Crockery stands on this board, the floor of a tea cart's cabinet. The cabinet's two long sides fall outward and continue it as one surface.

Datum: centre of its top face, x along the cart.
- End panels: inner faces at x ±307, each with a housing 6.5 deep, from 7.1 below the datum to 0.1 above.
- Four legs, their inner corners at x ±298, y ±170, rounded to a 2 mm radius.
- Fallen sides: edges at y ±178, level with this face within 1 mm. A gap of about 1 mm is wanted.
- Four bought hinges at x ±207, lines at y ±177.5. Leaves 30 × 20 × 2 with 1.5 mm corners, each with three 3 × 12 countersunk screws: 8.5, 15.5 and 8.5 from the line, 10 apart.
- Load: up to 20 kg spread; about 100 N on a hinge screw.
- Tea gets spilt, and the long edges show.
- 120 a year.

A solid board 350 mm wide would swell and close the 1 mm gaps, so I choose 15 mm mahogany-faced plywood, cut on a router. With 20 kg spread over the 614 mm span it sags about 0.9 mm, taking 7 GPa for the stiffness.

The ends carry tongues 7 mm thick and 6 long. They lie at the top face, so only the underside is rebated. The corners are notched round the legs with 0.5 mm of room and a 3.5 mm cutter radius. That room holds along the legs' flat faces; at their rounded corners only about 0.09 mm is left, so a notch that binds there is eased with a file. Between the legs the board reaches y ±176, which leaves 1 mm for mahogany banding on each show edge and then the wanted gap.

The hinge recesses are 2 mm deep, so the leaves lie flush, and 0.2 mm larger all round than the leaves. Their pilot holes are 2.1 mm wide and 10.5 deep, which leaves 2.5 mm of board beneath.

The model, in CadQuery:

```python
"""Floor. The origin is the centre of the underside; the brief's datum, the top face, lies at z = 15."""

import cadquery as cq

SIDES = (-1, 1)
BOARD = 15  # mahogany-faced plywood
EDGING = 1  # mahogany banding on each long edge
FIT = 0.2
LEG = 30
LEG_X = 313
LEG_Y = 185
BAY_X, BAY_Y = LEG_X - LEG / 2, LEG_Y - LEG / 2
PANEL_X = 307
TONGUE = 7
TONGUE_L = 6
FLOOR_Y = 177
CORNER = 3.5  # routed inside corners
NOTCH = 0.5  # room at a board's edge, in a notch, groove or rebate
FLAP_GAP = 1
HINGE_X, HINGE_L, HINGE_W, HINGE_T = 207, 30, 20, 2
HINGE_R = 1.5  # round corners for a routed recess
HINGE_Y = FLOOR_Y + FLAP_GAP / 2
HINGE_HOLES = [(-10, 8.5), (0, 15.5), (10, 8.5)]
HINGE_SCREW = (3, 12)


def pilot(screw, above):
    """For a screw that has passed through so much above; its tip stays off the bottom of the hole."""
    return round(0.7 * screw[0], 1), screw[1] - above + 0.5


def hinge_points(y, way):
    """Pilot holes of two leaves that run this way from the hinge line y."""
    return [(s * HINGE_X + u, y + way * v) for s in SIDES for u, v in HINGE_HOLES]


FLOOR_POINTS = hinge_points(-HINGE_Y, 1) + hinge_points(HINGE_Y, -1)

# the board, notched around the legs
piece = (
    cq.Workplane("XY")
    .rect(2 * (PANEL_X + TONGUE_L), 2 * (BAY_Y - NOTCH))
    .extrude(BOARD)
    .union(
        cq.Workplane("XY")
        .rect(2 * (BAY_X - NOTCH), 2 * (FLOOR_Y - EDGING))
        .extrude(BOARD)
    )
    .edges("|Z")
    .filter(lambda e: abs(e.Center().x) < BAY_X and abs(e.Center().y) < BAY_Y)
    .fillet(CORNER)
)

# tongues at both ends
rebates = (
    cq.Workplane("XY")
    .pushPoints([(s * (PANEL_X + TONGUE_L / 2), 0) for s in SIDES])
    .rect(TONGUE_L, 2 * BAY_Y)
    .extrude(BOARD - TONGUE)
)

hinge_recesses = (
    cq.Workplane("XY", origin=(0, 0, BOARD))
    .rarray(2 * HINGE_X, 2 * HINGE_Y, 2, 2)
    .rect(HINGE_L + 2 * FIT, 2 * (HINGE_W + FIT))
    .extrude(-HINGE_T)
    .edges("|Z")
    .fillet(HINGE_R + FIT)
)

pilot_d, pilot_depth = pilot(HINGE_SCREW, HINGE_T)
pilot_holes = (
    cq.Workplane("XY", origin=(0, 0, BOARD - HINGE_T))
    .pushPoints(FLOOR_POINTS)
    .circle(pilot_d / 2)
    .extrude(-pilot_depth)
)

result = piece.cut(rebates).cut(hinge_recesses).cut(pilot_holes)
```
